A small upright circuit board with a light sensor stands against the side of a motor mount. This part clamps the board there and carries a sheet cover over it. Datum: the board's outer face, midway between its two fixing holes, x along the motor shaft, y along the line of holes, z outward.

- Board: 1.2 mm thick, 22 mm along y, with holes for M2 at y = ±5.5. The mount behind has matching M2 threads.
- Sensor leads are soldered near y = 0, within 1.3 mm either way, and stand up to 1 mm high.
- A cable socket, 3.5 mm high, occupies x = −11 to −6.8. The board ends at x = 5.5.
- Cover: 0.8 mm sheet that must clear the socket, held by M2 screws at y = ±9.5, and removable while the board stays clamped. Its two edges across y are folded toward the mount; its underside is flat for 24.8 mm between the bends, y = ±12.4.
- Needed: 450 a year. No load beyond handling.

The cover must come off alone, so the holder has two separate pairs of screws. The inner pair clamps through the board into the mount; the outer pair of holes is tapped for the cover.

The socket sets the thickness. At 4 mm the cover lies 0.5 mm above it. The inner screw heads sink into 2.2 mm deep counterbores, so the sheet rests flat, with 1.8 mm of metal left to clamp.

The bar is 24 mm long, which takes the outer holes and ends 0.4 mm short of the cover's bends, and 6 mm wide, which fits between socket and board edge. A gap 6 mm wide and 1.4 mm deep across its underside bridges the soldered leads, so only the two feet press on the board.

It is milled from aluminium in simple straight cuts and black anodised.

The part in FreeCAD (millimetres):

```python
"""Slit holder."""

import FreeCAD as App
import Part
from FreeCAD import Vector

CLEAR = {1.6: 1.8, 2: 2.2, 2.5: 2.9, 3: 3.5}
MOUTH = 0.15  # chamfer of a tapped hole
ARM_HOLE_PITCH = 11
HOLDER_L, HOLDER_W, HOLDER_T, HOLDER_GAP, HOLDER_GAP_DEEP = 24, 6, 4, 6, 1.4
HOLDER_SEAT_D, HOLDER_SEAT_DEEP = 4.2, 2.2
CAP_SCREW_PITCH = 19
BOTH = (-1, 1)


def bore(p, d, depth, mouth=0):
    """A hole down from p, with a lead-in."""
    hole = Part.makeCylinder(d / 2, depth, p - Vector(0, 0, depth))
    if mouth:
        hole = hole.fuse(Part.makeCone(d / 2, d / 2 + mouth, mouth, p - Vector(0, 0, mouth)))
    return hole


def tapped(p, d, depth):
    return bore(p, d, depth, MOUTH)


holder = Part.makeBox(HOLDER_W, HOLDER_L, HOLDER_T, Vector(-HOLDER_W / 2, -HOLDER_L / 2, 0))
holder = holder.cut(
    Part.makeBox(HOLDER_W, HOLDER_GAP, HOLDER_GAP_DEEP, Vector(-HOLDER_W / 2, -HOLDER_GAP / 2, 0))
)  # bridges the sensor's leads
for j in BOTH:
    p = Vector(0, j * ARM_HOLE_PITCH / 2, HOLDER_T)
    holder = holder.cut(bore(p, CLEAR[2], HOLDER_T))
    holder = holder.cut(bore(p, HOLDER_SEAT_D, HOLDER_SEAT_DEEP))
for j in BOTH:
    holder = holder.cut(tapped(Vector(0, j * CAP_SCREW_PITCH / 2, HOLDER_T), 2, HOLDER_T))

result = holder.removeSplitter()
Part.show(result)
```
